A resolver's stator is turned by hand to its electrical zero and then has to stay there. Three of these hold it, each under one M3 screw. Heights are from the seat's rim, radii from the shaft axis.

- Rim: flat from radius 34 to 36 mm. Inside that it lies 0.5 mm lower, and there the M3 threads sit, at radius 30 mm.
- Resolver: radius 26.2 mm, with a groove 3 mm wide and down to radius 23.5 mm. The groove's lower flank is level with the rim.
- The resolver must be pressed down into its seat, and free to turn when the screws are slack.
- Vibration only; about 110 °C.
- 6,000 a year.

A round clamp works at any angle, so the fitter need not line it up, and it can be turned from 11SMnPb30 bar and parted off complete. It is then tumbled and zinc plated.

Its flange is 12 mm across, so from the screw at radius 30 it reaches in to 24 and out to 36. It overlaps the resolver by 2.2 mm and stops 0.5 mm short of the groove's bottom. The outer edge rests on the rim. Between the two it bridges the lowered face, so the screw's pull is shared almost equally by rim and resolver.

The flange is 2 mm thick in a 3 mm groove and slips in from the side. Above it a 7 mm hub brings the height under the screw's head to 4 mm. The hub clears the resolver's body by 0.3 mm. The hole is 3.4 mm.

The model, in build123d:

```python
"""Resolver clamp."""

from build123d import *

CLAMP_D = 12
CLAMP_T = 2
CLAMP_HUB_D = 7
CLAMP_H = 4
M3_HOLE = 3.4


def section(*points):
    """A half section of (diameter, z) corners, to be revolved about Z."""
    with BuildSketch(Plane.XZ) as sketch:
        Polygon(*[(d / 2, z) for d, z in points], align=None)
    return sketch.sketch


with BuildPart() as clamp:
    revolve(section((M3_HOLE, 0), (CLAMP_D, 0), (CLAMP_D, CLAMP_T), (CLAMP_HUB_D, CLAMP_T), (CLAMP_HUB_D, CLAMP_H), (M3_HOLE, CLAMP_H)), Axis.Z)

result = clamp.part
```
